A rubber track 90 mm wide is driven by a 24 mm wide sprocket that meets only the bars in its middle. Design the disc that supports the belt beside it, one on each side of the sprocket, 800 a year.

All sizes are from the track's middle plane. The sprocket's face is at 12 mm. The belt's bars reach out to 17 mm and 5 mm inward from its inner face; its edge lugs begin at 33.5 mm. The belt's inner face runs at a radius of 31 mm.

The disc sits on a 15 mm shaft and is clamped against the sprocket at a plane 21 mm out, by a 19 mm cap on one side of the track and a 21 mm shim on the other. On the shim's side a fixed bearing housing, 46 mm across, ends at 22 mm. Sprocket and both discs together take about 1 kN from the belt. Grit and water get in.

The belt needs a 62 mm tread between its bars and its edge lugs, so the rim runs from 18 to 30 mm: 1 mm off the bars and 3.5 mm off the lugs.

The fixed housing decides the rest. It ends at 22 mm, inside the rim's own width, so the disc is hollowed to 50 mm across and 9 mm deep. The housing then enters with 2 mm all round, and its bearing comes close to the sprocket. A rim 6 mm thick and a 3 mm web remain. The same hollow takes the cap on the other side, so one piece serves all four places.

A 28 mm hub bridges the 6 mm to the sprocket's face. It stays well below the bars' tips, which come in to a radius of 26 mm.

I turn it from 6061-T6: rim, dish and bore in one chucking, so that the tread runs true to the shaft, then the hub. Chamfers of 0.8 mm spare the rubber, and the disc is anodised.

The part in FreeCAD (millimetres):

```python
"""Sprocket rim. A dished disc that carries the belt beside the sprocket; z from the middle of the track."""

import FreeCAD as App
import Part
from FreeCAD import Vector

BEARINGS = {"684": (4, 9, 4, 5.6), "698": (8, 19, 6, 11.5), "608": (8, 22, 7, 12.5),  # bore, outside, width, inner ring
            "6801": (12, 21, 5, 14.9), "6802": (15, 24, 5, 17.9), "6814": (70, 90, 10, 78)}
WHEEL_W = 12
PLATE_T = 8
PLATE_GAP = 18
PLATE_FACE = PLATE_GAP / 2 + PLATE_T  # from the middle of the track
WHEEL_FACE = PLATE_FACE + 1 + WHEEL_W
SPROCKET_D = 62
SPROCKET_W = 24
RIM_W = WHEEL_W
RIM_DISH_D = 50
RIM_DISH = 9
RIM_SEAT = WHEEL_FACE - RIM_DISH  # where the sprocket's stack is clamped, from the middle of the track
SHAFT_D = BEARINGS["6802"][0]


def Round(d, z0, z1):
    """A cylinder of diameter d from z0 to z1."""
    return Part.makeCylinder(d / 2, abs(z1 - z0), Vector(0, 0, min(z0, z1)))


def rims(shape, *circles):
    """The circular edges about z with these (diameter, height)."""
    return [e for e in shape.Edges if isinstance(e.Curve, Part.Circle)
            and any(abs(2 * e.Curve.Radius - d) < 1e-3 and (e.Curve.Center - Vector(0, 0, z)).Length < 1e-3 for d, z in circles)]


p = Round(SPROCKET_D, WHEEL_FACE - RIM_W, WHEEL_FACE)
p = p.fuse(Round(28, SPROCKET_W / 2, WHEEL_FACE - RIM_W)).removeSplitter()
p = p.cut(Round(RIM_DISH_D, RIM_SEAT, WHEEL_FACE))
p = p.cut(Round(SHAFT_D, 0, WHEEL_FACE))
p = p.makeChamfer(0.8, rims(p, (SPROCKET_D, WHEEL_FACE), (SPROCKET_D, WHEEL_FACE - RIM_W), (RIM_DISH_D, WHEEL_FACE)))

result = p
Part.show(result)
```
